We need the right half of a two-piece cover for a ladling arm; the halves meet on the arm's centreline. Distances are x from the centreline, y from the shoulder axis and z forward from the back edge.

Inside, a counterweight reaches x = 120 below y = −80, and the arm narrows from 118 there to a round end of 42 mm radius at y = 540. The contents fill z = 3 to 123. Front screws (M5) sit on faces at z = 125, at x = 10, y = −132 and 279. Three more M5 are on the sloping side at y = −10, 305 and 546, z = 75. A 76 mm ring passes through the front at x = 0, y = 540. A grease nipple at the tip, z = 69.5, needs a gun. The forearm sweeps past at z = 148. The tail stays open for the weight. Expect heat and spray, and 200 a year.

A tray of 2 mm DC01, laser-cut and bent, encloses the arm without any tooling. The front lies at z = 127 and rests on the arm's screw faces. Four flanges, 127 mm deep, reach to the back edge: two along the side, one across the bevelled corner and one over the tip. The seam and the tail edge have none, so the halves meet flush and the counterweight can stick out.

The side stands 125.5 mm from the centreline past the weight, which leaves 3.5 mm inside, then tapers to 62 mm with the arm. The taper begins at y = −92, so 2.4 mm are left at the weight's upper corner. The front edge stops 0.5 mm short of the centreline, so two covers leave a 1 mm seam and never fight each other.

Half of an 80 mm hole clears the ring by 2 mm. Half of a 16 mm hole in the tip lets the grease gun in. The side holes are round, 5.5 mm; the two at the seam are slots along the arm.

The model, in build123d:

```python
"""Right cover. x and y are the brief's, but z = 0 lies 70 behind the cover's back edge."""

import math
from build123d import *

def tan(angle):
    return math.tan(math.radians(angle))


UP = (-90, 0, 0)
RIGHT = (0, 90, 0)
LEFT = (0, -90, 0)
HANG = (Align.CENTER, Align.CENTER, Align.MAX)


def lifted(holes, by):
    """The same places, moved out along each hole's axis."""
    return [hole * Pos(0, 0, by) for hole in holes]


CLEAR = {2: 2.4, 3: 3.4, 4: 4.5, 5: 5.5, 6: 6.6, 8: 9, 10: 11, 12: 13.5}
TAPER_BEARINGS = {  # ISO 355: bore, outside, width, cone, cup, roller, rollers, raceway angle, roller lean, apex, from there to a roller
    30206: (30, 62, 17.25, 16, 14, 7.5, 16, 13.856, 11.927, -100.123, 111.295),
    30210: (50, 90, 21.75, 20, 17, 9.4, 20, 15.996, 14.12, -127.99, 143.474),
    30212: (60, 110, 23.75, 22, 19, 11.8, 19, 14.931, 13.126, -170.172, 187.151),
}
SHEET, BEND = 2, 1  # all covers: thickness, inside radius
ARM_LENGTH = 540
SKIN_REAR, SKIN_FRONT, SKIN_START, SKIN_KINK, SKIN_TOP, SKIN_END = 70, 197, -185, -92, 583, 607
SKIN_WIDE, SKIN_NARROW, SKIN_TIP, SEAM, RING_HOLE = 125.5, 62, 38, 1, 80
SKIN = [(SKIN_WIDE, SKIN_START), (SKIN_WIDE, SKIN_KINK), (SKIN_NARROW, SKIN_TOP), (SKIN_TIP, SKIN_END)]
TAPER = math.degrees(math.atan((SKIN_WIDE - SKIN_NARROW) / (SKIN_TOP - SKIN_KINK)))
SEAM_X, SEAM_YS, SEAM_SLOT = 10, (-132, 279), 5
CLIP_YS = (-10, 305, 546)
CLIP_Z = 145
SIDE_SCREWS = {side: [Location((side * (SKIN_WIDE - (y - SKIN_KINK) * tan(TAPER)), y, CLIP_Z)) * Rot(0, 0, side * TAPER) * Location((-side * SHEET, 0, 0), way) for y in CLIP_YS] for side, way in ((-1, LEFT), (1, RIGHT))}  # M5
BODY_END = 42
ELBOW_REAR_CONE = 111
ELBOW_FRONT_CONE = 168
ELBOW_REAR_CUP, ELBOW_FRONT_CUP = ELBOW_REAR_CONE + TAPER_BEARINGS[30206][2], ELBOW_FRONT_CONE - TAPER_BEARINGS[30206][2]
NIPPLE, NIPPLE_HOLE = Location((0, ARM_LENGTH + BODY_END, (ELBOW_REAR_CUP + ELBOW_FRONT_CUP) / 2), UP), 16  # M6, between the bearings; a grease gun reaches it through the covers


def drill(holes, d, depth):
    with Locations(*holes):
        Cylinder(d / 2, depth, align=HANG, mode=Mode.SUBTRACT)


def inset(corners, offsets):
    """The corners of an anticlockwise outline after each edge has moved inward by its offset."""
    points = [Vector(*corner) for corner in corners]
    ways = [(b - a).normalized() for a, b in zip(points, points[1:] + points[:1])]
    normals = [Vector(-way.Y, way.X) for way in ways]
    out = []
    for k, point in enumerate(points):
        (n, a), (m, b) = (normals[k - 1], offsets[k - 1]), (normals[k], offsets[k])
        cross = n.X * m.Y - n.Y * m.X
        out.append((point.X + (a * m.Y - b * n.Y) / cross, point.Y + (b * n.X - a * m.X) / cross))
    return out


def flange(start, end, out, way, height, over=(0, 0), thick=SHEET, radius=BEND):
    """A square bend and its leg. The bend begins at the line start to end on the sheet's outer face, which runs on
    toward out; the leg stands along way, and reaches past the bend's two ends by over."""
    start, end, out, way, outer = Vector(start), Vector(end), Vector(out), Vector(way), thick + radius
    plane = Plane(start, x_dir=out, z_dir=out.cross(way))
    along = (end - start).normalized()
    with BuildPart() as bent:
        with BuildSketch(plane):
            with Locations((0, outer)):
                Circle(outer)
                Circle(radius, mode=Mode.SUBTRACT)
            Rectangle(outer, outer, align=Align.MIN, mode=Mode.INTERSECT)
        extrude(amount=(end - start).length, dir=along)
        with BuildSketch(Plane(start - along * over[0], x_dir=out, z_dir=plane.z_dir)):
            with Locations((radius, outer)):
                Rectangle(thick, height - outer, align=Align.MIN)
        extrude(amount=(end - start).length + sum(over), dir=along)
    return bent.part


def tray(plane, corners, heights, thick=SHEET, radius=BEND):
    """A sheet with its outer face on the plane and a flange of that height behind each edge of its outline.
    Neighbouring flanges meet at their inner edges, ready for welding, with a relief between their bends."""
    outer = thick + radius
    flat = [Vector(*p) for p in inset(corners, [outer if height else 0 for height in heights])]
    ways = [(b - a).normalized() for a, b in zip(flat, flat[1:] + flat[:1])]
    reliefs = [0.5 if heights[k - 1] and heights[k] else 0 for k in range(len(flat))]
    closes = [relief and relief + radius * tan(ways[k - 1].get_angle(ways[k]) / 2) - 0.1 for k, relief in enumerate(reliefs)]
    with BuildPart() as sheet:
        with BuildSketch(plane):
            Polygon(*flat, align=None)
        extrude(amount=-thick)
        for k, height in enumerate(heights):
            if height:
                after = (k + 1) % len(flat)
                ends = plane.from_local_coords(flat[k] + ways[k] * reliefs[k]), plane.from_local_coords(flat[after] - ways[k] * reliefs[after])
                add(flange(*ends, (ends[1] - ends[0]).normalized().cross(plane.z_dir), -plane.z_dir, height, (closes[k], closes[after]), thick, radius))
    return sheet.part


with BuildPart() as cover:
    add(tray(Plane.XY.offset(SKIN_FRONT), [(SEAM / 2, SKIN_START), *SKIN, (SEAM / 2, SKIN_END)], [0, *[SKIN_FRONT - SKIN_REAR] * 4, 0]))
    with BuildSketch(Plane.XY.offset(SKIN_FRONT)):
        with Locations((0, ARM_LENGTH)):
            Circle(RING_HOLE / 2)
        with Locations(*[(SEAM_X, y + SEAM_SLOT / 2) for y in SEAM_YS]):
            SlotCenterToCenter(SEAM_SLOT, CLEAR[5], rotation=90)
    extrude(amount=-SHEET, mode=Mode.SUBTRACT)
    drill(lifted(SIDE_SCREWS[1], SHEET), CLEAR[5], SHEET)
    drill(lifted([NIPPLE], SKIN_END - NIPPLE.position.Y), NIPPLE_HOLE, SHEET)

result = cover.part
```
